The rolling front part of a welding robot's forearm carries the wrist and the motor that bends it. Origin: where the roll axis (x, forward) meets the bend axis (y).

- Roll tube: flange face at x = −267, 80 mm across, 47.96 mm spigot 4 mm long, six M5 screws on a 66 mm circle, 5 mm dowel.
- Bend reducer on the y axis: seat at y = −51, body 64 mm across and 28.5 mm deep toward +y, flange 84 mm across and 7 mm thick toward −y, twelve M3 screws on a 74 mm circle. The wrist is on the −y side.
- Motor: 40 mm square, 102 mm long, parallel to x at y = −9, flange at x = −49.5, body to the rear. Its bracket, 42 mm wide below y = 0 and reaching down to y = −30, rests at y = 0 on two M4 screws at x = −44.5 and two 3 mm dowels at x = −37, all at z = ±25.5.
- Bevel gears between them need setting and grease.
- Leads for two motors pass through. The motor must come out without the reducer.
- Peak torques: roll 43 N m, bend 34 N m.
- 400 a year.

Motor, gears and leads all lie inside, so the part is a cored shell. A356 in sand suits 400 a year and keeps the weight at the arm's end low. Most walls are 5 to 5.5 mm; the barrel round the motor has about 7 mm and the front end about 10 mm. The thinnest, 4 mm, is left on the underside of the reducer's bore once that is machined.

A round cone runs from the roll flange and narrows to 66 mm round the motor. It ends in a box 72 mm high that holds the gears and the reducer's 64 mm bore.

The +y side is open from x = −122 to +28, under a flat cover. The motor and bracket lift off the short dowels and leave through this opening. With the reducer in place they can't slide straight forward, since its back stands in the way; whether they can be tilted past it is to be tried. The leads lie in the same duct. Two cast ledges, milled in line with the roll axis, carry the bracket. Their inner sides stand 43 mm apart, which leaves the bracket's 42 mm body 0.5 mm a side. A sand core can be out by more, and with sides left as cast the bracket then wouldn't go in. So these sides have 2 mm of stock too, and are milled down to y = −31, 1 mm below the bracket.

A 38 × 26 mm window on top gives a view of the gear mesh before its hood goes on, and an M10 hole in the front end lets grease in.

The model, in CadQuery:

```python
"""Front forearm. The origin here is on the elbow axis: the brief's origin, where roll and bend axis meet, is at (485, 160, 0). The axes point the same way."""

import math
import cadquery as cq

ROLL_Y = 160  # forearm axis
FOREARM = 485  # elbow axis to bend axis
DRAFT = math.tan(math.radians(1.2))
STOCK = 2  # on the machined faces of castings
PRINT = 25  # length of core prints
LEAD_IN = 0.5
EDGE_BREAK = 0.5
PITCH = {3: 0.5, 4: 0.7, 5: 0.8, 6: 1, 8: 1.25, 10: 1.5, 12: 1.75}
X, Y, Z = cq.Vector(1, 0, 0), cq.Vector(0, 1, 0), cq.Vector(0, 0, 1)


def spun(profile, origin=(0, 0, 0), axis=Z):
    """A body of revolution from (diameter, height) points."""
    radial = Z if abs(axis.x) > 0.5 else X
    plane = cq.Plane(origin, radial, radial.cross(axis))
    return cq.Workplane(plane).polyline([(d / 2, h) for d, h in profile]).close().revolve(360, (0, 0), (0, 1))


def outline(plane, corners, r=0):
    """A closed wire on the workplane; a third number is that corner's radius."""
    points = [cq.Vector(c[0], c[1], 0) for c in corners]
    for k, here in enumerate(points):
        radius = corners[k][2] if len(corners[k]) > 2 else r
        back, on = (points[k - 1] - here).normalized(), (points[(k + 1) % len(points)] - here).normalized()
        half = math.acos(back.dot(on)) / 2
        start, end = here + back * (radius / math.tan(half)), here + on * (radius / math.tan(half))
        plane = plane.lineTo(start.x, start.y) if k else plane.moveTo(start.x, start.y)
        if radius:
            middle = here + (back + on).normalized() * (radius / math.sin(half) - radius)
            plane = plane.threePointArc((middle.x, middle.y), (end.x, end.y))
    return plane.close()


def rectangle(u0, u1, v0, v1):
    return [(u0, v0), (u1, v0), (u1, v1), (u0, v1)]


def prism(y0, y1, corners, r=0):
    """A block along Y, from (x, z) corners."""
    return outline(cq.Workplane("XZ", origin=(0, y0, 0)), corners, r).extrude(y0 - y1)


def drafted(h0, parting, h1, box, r):
    """A rounded block (x0, x1, y0, y1) that is widest at the parting."""
    def at(h):
        less = abs(h - parting) * DRAFT
        return outline(cq.Workplane("XY", origin=(0, 0, h)), rectangle(box[0] + less, box[1] - less, box[2] + less, box[3] - less), r).val()
    return cq.Workplane(obj=cq.Solid.makeLoft([at(h) for h in sorted({h0, parting, h1})], True))


def gable(plane, low, high, span=400):
    """Room between two faces that lie along the pull, the plane's second axis: they close in from the parting by the draft."""
    less = span * DRAFT
    corners = [(low, 0), (low + less, span), (high - less, span), (high, 0), (high - less, -span), (low + less, -span)]
    return cq.Workplane(plane).workplane(offset=-600).polyline(corners).close().extrude(1200)


def bore(at, out, d, depth, lead=0):
    """A round seat that goes depth into the face at 'at'."""
    mouth = [(d + 2 * lead, 0), (d, -lead)] if lead else [(d, 0)]
    return spun([(0, 0), *mouth, (d, -depth), (0, -depth)], at, out)


def faced(at, out, d, stock=STOCK + 3):
    """Takes the casting's stock off a round face."""
    return bore(at + out * stock, out, d, stock)


def flat(plane, at, size, depth, corner):
    """A rectangular face or window, cut depth along the plane's normal from 'at'."""
    wide, high = size
    return outline(cq.Workplane(plane, origin=at), rectangle(-wide / 2, wide / 2, -high / 2, high / 2), corner).extrude(depth)


def holes(mouths, d, depth, core, run_on):
    """Like blind holes: their mouths are points on a workplane that faces out of the metal."""
    end = -depth - run_on
    tool = spun([(0, 1), (d, 1), (d, -depth), (core, -depth), (core, end), (0, end - 0.18 * core)]).val()
    return mouths.eachpoint(lambda loc: tool.moved(loc), True)


def tapped(mouths, m, depth):
    return holes(mouths, m, depth, m - PITCH[m], 2 * PITCH[m])


def reamed(mouths, d, depth):
    return holes(mouths, d, depth, d - 0.2, 1)


# hollow strain wave unit on its own crossed roller bearing
UNIT_17_D, UNIT_17_PCD, UNIT_17_SCREWS, UNIT_17_BODY, UNIT_17_DEPTH = 84, 74, 12, 64, 28.5
BLEND = 5
ROLL_FLANGE_X, ROLL_FLANGE_D, ROLL_PCD, ROLL_PILOT = (208, 218), 80, 66, 48
CONE = [(214, 160, 80), (245, 160, 82), (280, 160, 87), (315, 157, 84), (355, 151, 74), (388, 147, 66), (410, 147, 67), (446, 148, 69)]  # x, centre y, diameter
CUFF_X, CUFF_Y, CUFF_D = (388, 444), 146.5, 70  # the cone ends in a step, against a short barrel round the bend motor
TIP_X, TIP_Y, TIP_HALF, TIP_WALL = (438, FOREARM + 38), (117, 168), 36, 5.5
DUCT_X, DUCT_Y = 346, 182
DUCT_SCREWS = [(DUCT_X + 9, 13), (DUCT_X + 9, -13), (TIP_X[1] - 6, 24), (TIP_X[1] - 6, -24)]
HATCH_CENTRE, HATCH_Z, HATCH, HATCH_SCREWS, HATCH_WINDOW = (473, 141), 44, (66, 52), (54, 41), (38, 26)
BEND_D, BEND_Y, BEND_SEAT_Y = 96, (103, 122), 109
PINION_Y, BEND_MOTOR_X, BRACKET, BRACKET_Y, BRACKET_SCREWS = 151, FOREARM - 49, 16, (130, 160), 51
BRACKET_SCREW_X, BRACKET_DOWEL_X = 4.5, 12  # from the bracket's rear face, which is 0.5 in front of the motor's flange
BRACKET_DOWEL_SUNK = 8
BRACKET_GAP = 43  # between the ledges' inner sides; the bracket's body is 42 wide
TIP_PLUG_Z = -14
BEND = cq.Vector(FOREARM, 0, 0)


def cone(wall):
    rows = CONE[1:] if wall else CONE
    return cq.Workplane(obj=cq.Solid.makeLoft([cq.Workplane(cq.Plane((x, y, 0), (0, -1, 0), (1, 0, 0))).circle(d / 2 - wall).val() for x, y, d in rows]))


w, (x0, x1), (y0, y1) = TIP_WALL, TIP_X, TIP_Y
nose = [(DUCT_X, -TIP_HALF + 8, 18), (DUCT_X + 50, -TIP_HALF + 0.3, 0), (x1 - 0.5, -TIP_HALF + 0.3, 4), (x1 - 0.5, TIP_HALF - 0.3, 4), (DUCT_X + 50, TIP_HALF - 0.3, 0), (DUCT_X, TIP_HALF - 8, 18)]
skin = (
    cone(0).intersect(gable("XZ", ROLL_FLANGE_X[1] - STOCK - 1, x1))
    .union(drafted(-TIP_HALF, 0, TIP_HALF, (x0, x1, y0, y1), 5))
    .union(prism(140, 200, nose).intersect(drafted(-40, 0, 40, (DUCT_X + 0.2, x1 - 0.6, 149, DUCT_Y + STOCK + 1), 2)))
)
drum = (
    spun([(0, BEND_Y[0] - 5), (BEND_D, BEND_Y[0] - 5), (BEND_D, BEND_Y[1] + 5), (0, BEND_Y[1] + 5)], BEND, Y)
    .intersect(gable("YZ", BEND_Y[0] - STOCK - 1, BEND_Y[1] + 2))
)
# only the edges where the drum meets the rest are blended
own_edges = cq.Compound.makeCompound(skin.edges().vals() + drum.edges().vals())
skin = (
    skin.union(drum)
    .edges().filter(lambda e: own_edges.distance(cq.Vertex.makeVertex(*e.positionAt(0.4).toTuple())) > 1e-3)
    .fillet(BLEND)
)
skin = (
    skin
    .union(spun([(0, CUFF_X[0] - 4), (CUFF_D - 10, CUFF_X[0] - 4), (CUFF_D, CUFF_X[0] + 1), (CUFF_D, CUFF_X[1] - 5), (CUFF_D - 10, CUFF_X[1]), (0, CUFF_X[1])], Y * CUFF_Y, X))
    .union(drafted(20, 20, HATCH_Z + STOCK, (HATCH_CENTRE[0] - HATCH[0] / 2, HATCH_CENTRE[0] + HATCH[0] / 2, HATCH_CENTRE[1] - HATCH[1] / 2, HATCH_CENTRE[1] + HATCH[1] / 2), 4))
    .union(drafted(0, 0, 30, (x1 - 6, x1 + 7, 130, 162), 3))  # cast pad on the front end, meant for a gauge that zeroes the joint; it runs down to the parting, and no seat or hole is cut in it here
)

duct_floor = (
    cq.Workplane("XY").workplane(offset=-40)
    .polyline([(DUCT_X - 40, 200), (DUCT_X - 4, DUCT_Y - 4.5), (DUCT_X + 30, DUCT_Y - 4.5), (DUCT_X + 30, 200)]).close()
    .extrude(80)
)
duct = [(DUCT_X + 17, -22, 8), (DUCT_X + 52, w - TIP_HALF, 0), (x1 - 9.5, w - TIP_HALF, 12), (x1 - 9.5, TIP_HALF - w, 12), (DUCT_X + 52, TIP_HALF - w, 0), (DUCT_X + 17, 22, 8)]
core = (
    cone(w - 0.5).cut(duct_floor)
    .union(spun([(0, ROLL_FLANGE_X[1] - PRINT), (41, ROLL_FLANGE_X[1] - PRINT), (ROLL_PILOT - 2 * STOCK, ROLL_FLANGE_X[1]), (ROLL_PILOT - 2 * STOCK, 232), (66, 243), (66, 250), (0, 250)], Y * ROLL_Y, X))
    .union(prism(153, DUCT_Y + PRINT, duct).intersect(drafted(-45, 0, 45, (340, 540, 140, DUCT_Y + PRINT - 1), 2)))
    .union(prism(BEND_SEAT_Y + UNIT_17_DEPTH - 1, 155, rectangle(x0 + 2, x1 - 10, w - TIP_HALF + 1, TIP_HALF - w - 1), 8))
    .union(prism(BRACKET_Y[0] - 3, 155, rectangle(BEND_MOTOR_X - 20, FOREARM - 22, -22, 22), 5))
    .union(spun([(0, BEND_Y[0] - PRINT), (56, BEND_Y[0] - PRINT), (UNIT_17_BODY - 2 * STOCK - 2, BEND_Y[0]), (UNIT_17_BODY - 2 * STOCK - 2, 142), (0, 142)], BEND, Y))
)
for s in (1, -1):  # ledges for the motor bracket, with stock on their tops and inner sides
    core = core.cut(prism(110, BRACKET_Y[1] + STOCK, rectangle(BEND_MOTOR_X - 3, BEND_MOTOR_X + BRACKET + 4, *sorted((s * (BRACKET_GAP / 2 - STOCK), s * 40))), 3))

ROLL_FACE = cq.Vector(ROLL_FLANGE_X[1], ROLL_Y, 0)
roll_face = cq.Workplane("ZY", origin=ROLL_FACE)
bend_seat = cq.Workplane("XZ", origin=BEND + Y * BEND_SEAT_Y)
ledges = cq.Workplane("ZX", origin=(BEND_MOTOR_X, BRACKET_Y[1], 0))
duct_face = cq.Workplane("ZX", origin=(0, DUCT_Y, 0))
hatch_face = cq.Workplane("XY", origin=(*HATCH_CENTRE, HATCH_Z))

piece = (
    skin.cut(core)
    .cut(faced(ROLL_FACE, -X, ROLL_FLANGE_D + 6))
    .cut(bore(ROLL_FACE, -X, ROLL_PILOT, 6, LEAD_IN))
    .cut(tapped(roll_face.polarArray(ROLL_PCD / 2, 0, 360, 6), 5, 11))
    .cut(reamed(roll_face.pushPoints([(0, ROLL_PCD / 2)]), 5, 8))
    .cut(faced(BEND + Y * BEND_Y[0], -Y, BEND_D + 4))
    .cut(bore(BEND + Y * BEND_Y[0], -Y, UNIT_17_D + 1, BEND_SEAT_Y - BEND_Y[0]))
    .cut(bore(BEND + Y * BEND_SEAT_Y, -Y, UNIT_17_BODY, UNIT_17_DEPTH + 0.5, LEAD_IN))
    .cut(tapped(bend_seat.polarArray(UNIT_17_PCD / 2, 0, 360, UNIT_17_SCREWS), 3, 9))
    .cut(flat("XZ", ((DUCT_X + TIP_X[1] + 11) / 2, DUCT_Y + 10, 0), (TIP_X[1] - DUCT_X + 12, 2 * TIP_HALF + 12), 10, 10))
    .cut(flat("XZ", (DUCT_X + 15, DUCT_Y, 0), (20, 12), 5, 4))  # the loom's plugs are drawn out of the cone through this notch
    .cut(flat("XZ", (BEND_MOTOR_X + BRACKET / 2, BRACKET_Y[1] + 3, 22), (BRACKET + 12, 16), 3, 4))
    .cut(flat("XZ", (BEND_MOTOR_X + BRACKET / 2, BRACKET_Y[1] + 3, -22), (BRACKET + 12, 16), 3, 4))
    .cut(flat("XZ", (BEND_MOTOR_X + BRACKET / 2, BRACKET_Y[1] + 3, 0), (BRACKET + 20, BRACKET_GAP), BRACKET_Y[1] - BRACKET_Y[0] + 4, 5))  # the ledges' inner sides, down to 1 mm below the bracket
    .cut(tapped(ledges.pushPoints([(s * BRACKET_SCREWS / 2, BRACKET_SCREW_X) for s in (1, -1)]), 4, 10))
    .cut(reamed(ledges.pushPoints([(s * BRACKET_SCREWS / 2, BRACKET_DOWEL_X) for s in (1, -1)]), 3, BRACKET_DOWEL_SUNK))
    .cut(tapped(duct_face.pushPoints([(z, x) for x, z in DUCT_SCREWS]), 4, 8))
    .cut(flat("XY", (*HATCH_CENTRE, HATCH_Z + 5), (HATCH[0] + 8, HATCH[1] + 2), -5, 5))
    .cut(flat("XY", (HATCH_CENTRE[0], HATCH_CENTRE[1] + 6, HATCH_Z), HATCH_WINDOW, -17, 5))
    .cut(tapped(hatch_face.rarray(*HATCH_SCREWS, 2, 2), 4, 8))
    .cut(cq.Workplane("YZ", origin=(TIP_X[1] + 1, PINION_Y, TIP_PLUG_Z)).circle(10 / 2).extrude(-11.5))  # grease plug
)

# the outer edge of the bend flange is broken
rim = piece.faces("<Y").val().outerWire()
result = piece.newObject(rim.Edges()).chamfer(EDGE_BREAK)
```
